The springy bumper of a pool cleaner ends in a forked tab, and this part fastens that tab under the ASA head. The head's underside is z = 0. It has a pocket 10.5 mm deep, into which the part is to be bonded: 9.1 x 3.9 mm at its floor, widening by 0.6° a side to 9.3 x 4.1 mm at its mouth. The tab comes straight up from below: 13 x 4 mm, with its tip at z = -3.5. On each narrow side it has a barb 3 mm thick that spreads to 14.9 mm overall and catches downward at z = -13. The bumper's full section, 19 x 5 mm, begins at z = -27. A tube runs alongside, its surface 7 mm from the tab's middle plane. Finger and thumb must reach both barbs to release them. Allow a pull of 15 N, with sun and chlorine, for 30,000 cleaners a year.

The part is ASA so that it can be solvent-cemented into the ASA head. It is injection moulded, with a blade for the socket and two slides for the side openings.

A tongue of 9 x 3.8 mm at its tip and 9.2 x 4 mm at its root, 10 mm long, fills the pocket. Below it a body of 19 x 8.2 mm continues the bumper's width and stays 2.9 mm clear of the tube. The socket gives the tab 0.15 mm of play all round at its tip and widens toward the mouth, which leaves broad walls of about 1.5 to 1.7 mm.

Windows in the narrow sides let the barbs spring out behind an edge at z = -13.15. Round scallops of 7 mm radius cut away the corners beside them, so that the barbs stand free for finger and thumb. The scallops narrow each broad wall to 10 mm. Two such walls, 1.5 mm thick, carry 15 N at 0.5 MPa.

The model, in CadQuery:

```python
"""Strap clip. The socket for the bumper strap's tab, with a tongue that is cemented into the head; z = 0 at the head's underside."""

import math
import cadquery as cq


def tan(degrees):
    return math.tan(math.radians(degrees))


SIDES = (1, -1)
DRAFT = 1
CORE_DRAFT = 0.6
SLOT_WALL = 2.5
HEAD_STATION = 534
PLATE_DROP = 7
STRAP_WIDTH = 19
TAB_WIDTH = 13
TAB_THICK = 4
TAB_PLAY = 0.15
TAB_CATCH = 9.5
WINDOW_FROM = 0.8
FINGER_R, FINGER_AT = 7, (12, 3.6)
CLIP_FROM = 500
CLIP_WALL = 1.7
STRAP_END = 523.5
TONGUE_WIDTH, TONGUE_THICK, TONGUE_LENGTH = 9, 3.8, 10
CLIP_TAB = cq.Plane((0, 0, STRAP_END - HEAD_STATION + PLATE_DROP), (1, 0, 0), (0, 0, -1))  # the tip of the strap's tab; z runs down from it


def barb_windows(tip, reach=TAB_WIDTH):
    """The two windows that a tab's barbs snap into, and the finger scallops round them."""
    windows = (
        cq.Workplane(tip)
        .workplane(offset=WINDOW_FROM)
        .rect(TAB_THICK - 0.5, 2 * reach)
        .extrude(TAB_CATCH + TAB_PLAY - WINDOW_FROM)
    )
    scallops = (
        cq.Workplane(cq.Plane(tip.origin, tip.yDir, tip.xDir))
        .pushPoints([(side * FINGER_AT[0], FINGER_AT[1]) for side in SIDES])
        .circle(FINGER_R)
        .extrude(TAB_THICK + SLOT_WALL, both=True)
    )
    return windows.union(scallops)


length = HEAD_STATION - PLATE_DROP - CLIP_FROM - 0.2
outline = cq.Sketch().rect(TAB_THICK + 2 * CLIP_WALL + 0.8, STRAP_WIDTH).vertices().fillet(2.5)
flare = 2 * length * tan(CORE_DRAFT)
socket = (
    cq.Workplane("XY", origin=(0, 0, CLIP_TAB.origin.z + 0.2 - length))
    .rect(TAB_THICK + 2 * TAB_PLAY + flare, TAB_WIDTH + 2 * TAB_PLAY + flare)
    .extrude(length, taper=CORE_DRAFT)
)
tongue = (
    cq.Workplane("XY")
    .rect(TONGUE_THICK + 2 * TONGUE_LENGTH * tan(CORE_DRAFT), TONGUE_WIDTH + 2 * TONGUE_LENGTH * tan(CORE_DRAFT))
    .extrude(TONGUE_LENGTH, taper=CORE_DRAFT)
)
clip = (
    cq.Workplane("XY", origin=(0, 0, -length))
    .placeSketch(outline)
    .extrude(length, taper=DRAFT)
    .cut(socket)
    .cut(barb_windows(CLIP_TAB))
    .union(tongue)
    .faces(">Z")
    .edges()
    .chamfer(0.5)
)

result = clip
```
